A robot's battery pack has to be held against the upright back of its metal carrier. The back is 31 mm wide and has 23 mm of flat height between two bends. Measured up from the flat's lower edge, the pack's own flat face begins at 4 mm and continues past the top. That face is PVC tape stretched over round cells 10.5 mm in diameter, lying across the robot, so it is firm only along each cell.

No more than 1 mm may be lost between pack and carrier. If the robot reverses into a wall, the pack pulls away with 160 N; a bond above and a wound band share this. The pack stays on its carrier for life, and students assemble it on a bench. Five a year.

Screws or clips can't hold a taped pack, so the joint is adhesive over as much area as the carrier offers. The pad is foam, sticky on both faces, 30 x 22: just inside the 31 x 23 flat, so no edge rides up on a bend.

Foam suits this better than a thin film, because it can follow the slight waves of tape over round cells. At 0.5 thick it takes half the permitted gap.

About 19 mm of its height meets the pack's flat face. If it held the full 160 N alone, the pull would be 160 / (30 x 19) = 0.28 MPa. The tape is firm only along the cells, so the real contact is smaller. The band and the upper bond are therefore needed, and the joint should be tested.

The outline is laser-cut, with 1 mm corner radii so that no sharp corner starts to peel.

The model, in CadQuery:

```python
"""Pack pad."""

import cadquery as cq

PAD_W = 30
PAD_H = 22
PAD_T = 0.5
length = PAD_W
width = PAD_H
thickness = PAD_T
radius = 1

result = (
    cq.Workplane("XY")
    .rect(length, width)
    .extrude(thickness)
    .edges("|Z")
    .fillet(radius)
)
```
